The mower's rear door swings up on a rod and needs an end to its travel, one stop near each side. The rod's axis runs 20 mm above the deck's sloping tail, parallel to it. The tail is 1.5 mm steel sheet, DC01, and is coated after the stops are on. Measured down the tail from under the rod's axis, it is flat from 23 mm on; above that it rounds off with a radius of 35 mm. The opening for the grass begins at 39 mm, and its side edge lies 2 mm to the inner side of the stop's middle.

At full opening the lower edge of the door's nose wall, 2.5 mm thick, must be met. That edge then lies in a plane through the rod's axis, at 57° to the tail, 20.5 to 23 mm from the axis. A spring coil of 12.8 mm radius turns round the rod at the same place. A spring's hole in the tail, 6 mm wide, has its centre 21.7 mm to the inner side of the stop's middle.

A hand may push the open door on with 50 N at its lip, 240 mm out; that puts 286 N on each stop. We need 200,000 a year.

Two stops share 50 N × 240 mm at a lever of 21 mm, so each takes 286 N. A small angle of 2.5 mm DC01 does this. It is the deck's own steel, so it can be resistance welded to the tail and coated with it.

The base is 23 × 30 mm, and its lower 16 mm lie on the flat of the tail. The leg is bent up 57°, so that its face lies in the plane through the hinge and meets the door's edge squarely. The edge lands at the foot of the leg, where only its inner 0.6 mm bears on the flat face; the rest stands over the bend. 286 N on 0.6 × 30 mm is 16 MPa, about half of what the door's polypropylene yields at. The force also lifts the base, so the lever counts as far as the weld, which belongs in the middle of the flat, 31 mm down the tail. There it is 11.6 mm: 3.3 N m on 31 mm³, or 106 MPa, where DC01 yields at 140 MPa at the least.

The leg's straight part is 8 mm long and ends 13 mm from the rod's axis, just outside the coil. At 30 mm wide the stop also stays clear of the spring's hole. The free corners are rounded. Blanking and one bend suit 200,000 a year.

The model, in FreeCAD:

```python
"""Door stop. The origin lies on the tail's face, 20 mm under the rod's axis; x runs down the tail, z up from it."""

from math import cos, radians, sin, tan
import FreeCAD as App
import Part
from FreeCAD import Vector

DOOR_POSE = 36
TAIL_SLOPE = 43
DOOR_SKIRT = 20
DOOR_OPEN = 44
STOP_SHEET = 2.5
STOP_WIDE = 30
STOP_END = 39
STOP_BEND = 180 - DOOR_POSE - DOOR_OPEN - TAIL_SLOPE
STOP_EDGE = DOOR_SKIRT / tan(radians(STOP_BEND)) + 2 * STOP_SHEET * tan(radians(STOP_BEND / 2))
STOP_LEG = 8


def bend_point(radius, angle, leg=0):
    """The (x, z) at an angle round the bend, then a leg's length straight on."""
    a = radians(angle)
    return Vector(
        STOP_EDGE - radius * sin(a) - leg * cos(a),
        -STOP_WIDE / 2,
        2 * STOP_SHEET - radius * cos(a) + leg * sin(a),
    )


def corner_edges(face):
    """The two edges of an end face that lie on the sides of the sheet."""
    return [e for e in face.Edges if abs(e.CenterOfMass.y) > STOP_WIDE / 4]


inner, outer = STOP_SHEET, 2 * STOP_SHEET

# The bent sheet, seen from the side
tail_bottom = Vector(STOP_END, -STOP_WIDE / 2, 0)
tail_top = Vector(STOP_END, -STOP_WIDE / 2, STOP_SHEET)
outer_start = bend_point(outer, 0)
outer_end = bend_point(outer, STOP_BEND)
outer_tip = bend_point(outer, STOP_BEND, STOP_LEG)
inner_tip = bend_point(inner, STOP_BEND, STOP_LEG)
inner_end = bend_point(inner, STOP_BEND)
inner_start = bend_point(inner, 0)

profile = Part.Wire([
    Part.LineSegment(tail_bottom, outer_start).toShape(),
    Part.Arc(outer_start, bend_point(outer, STOP_BEND / 2), outer_end).toShape(),
    Part.LineSegment(outer_end, outer_tip).toShape(),
    Part.LineSegment(outer_tip, inner_tip).toShape(),
    Part.LineSegment(inner_tip, inner_end).toShape(),
    Part.Arc(inner_end, bend_point(inner, STOP_BEND / 2), inner_start).toShape(),
    Part.LineSegment(inner_start, tail_top).toShape(),
    Part.LineSegment(tail_top, tail_bottom).toShape(),
])
result = Part.Face(profile).extrude(Vector(0, STOP_WIDE, 0))

# Rounded corners at the flat end and at the tip of the leg
flat_end = max(result.Faces, key=lambda f: f.CenterOfMass.x)
result = result.makeFillet(3, corner_edges(flat_end))
leg_tip = min(result.Faces, key=lambda f: f.CenterOfMass.x)
result = result.makeFillet(min(STOP_LEG / 2, STOP_WIDE / 3, 4), corner_edges(leg_tip))

Part.show(result)
```
